The free roller of a small conveyor turns on two 12 × 28 × 8 mm ball bearings, and this part is the standing shaft through them. From the roller's middle, the bearings' outer faces are at ±191 mm, followed by 2 mm spacer rings and then side plates from ±193 to ±201 mm, with slots 12.3 mm high in which the shaft shifts 6 mm each way to tension the belt. An M4 screw pulls level on each end at ±197 mm; the belt's pull is 400 N in all, the place is dry, and one is needed a year.

The shaft doesn't turn and carries only 200 N at each end, so aluminium bar is enough. It is turned at both ends and then cross-drilled.

The middle is 15 mm in diameter and the journals 12.01 mm, a light press in the bearings. The shoulders at ±183 mm set each bearing's inner face and touch its inner ring only. The ends reach ±203 mm, 2 mm past the side plates.

Each journal has an M4 thread straight across it at ±197 mm, in the middle of the plate. The tension screw therefore pulls the shaft itself, and keeps it from turning. The thread runs through the full 12 mm.

The pull acts 10 mm from the bearing's middle, which gives 2,000 N mm. In the 12 mm journal that is 2,000 / 170 = 12 MPa.

The part in build123d (millimetres):

```python
"""Idler axle."""

from build123d import *

UP = (0, 0, 1)
LEFT = (1, 0, 0)
CUT = Mode.SUBTRACT
LEAD_IN = 0.5
SEAT_FIT = 0.01  # k6 seat
UPRIGHT_X = 210
CARRIAGE_T = 8
SIDE_T = 8
SHIM_T = 1
SIDE_X = UPRIGHT_X - SHIM_T - CARRIAGE_T - SIDE_T
IDLER_AXLE_D = 15
COLLAR_L = 2
IDLER_ID = 12
IDLER_W = 8
IDLER_END, IDLER_TIP = SIDE_X - COLLAR_L, SIDE_X + SIDE_T + 2


def facing(point, way, x_dir=None):
    return Plane(point, x_dir=x_dir, z_dir=way).location


def boss(d, length, points=((0, 0, 0),), way=UP, mode=Mode.ADD):
    with Locations(*[facing(p, way) for p in points]):
        Cylinder(d / 2, length, align=(Align.CENTER, Align.CENTER, Align.MIN), mode=mode)


def holes(d, depth, points=((0, 0, 0),), way=UP):
    boss(d, depth, points, way, CUT)


def outline(points, plane=Plane.XY, corner=0):
    with BuildSketch(plane) as sketch:
        Polygon(*points, align=None)
        if corner:
            fillet(sketch.vertices(), corner)
    return sketch.sketch


def lathe(profile, mode=Mode.ADD):
    """Revolves (diameter, z) corners about Z; a third number chamfers that corner."""
    points = []
    for before, (d, z, *edge), after in zip(profile[-1:] + profile, profile, profile[1:] + profile):
        here = Vector(d / 2, z)
        points += [here + (Vector(p[0] / 2, p[1]) - here).normalized() * edge[0] for p in (before, after)] if edge else [here]
    revolve(outline(points, Plane.XZ), Axis.Z, mode=mode)


IDLER_TAPS = [(-IDLER_AXLE_D / 2, 0, side * (SIDE_X + SIDE_T / 2)) for side in (1, -1)]

seat, shoulder = IDLER_ID + SEAT_FIT, IDLER_END - IDLER_W
with BuildPart() as axle:
    lathe([(0, -IDLER_TIP), (seat, -IDLER_TIP, LEAD_IN), (seat, -shoulder), (IDLER_AXLE_D, -shoulder), (IDLER_AXLE_D, shoulder), (seat, shoulder),
           (seat, IDLER_TIP, LEAD_IN), (0, IDLER_TIP)])
    holes(4, IDLER_AXLE_D, IDLER_TAPS, LEFT)

result = axle.part
```
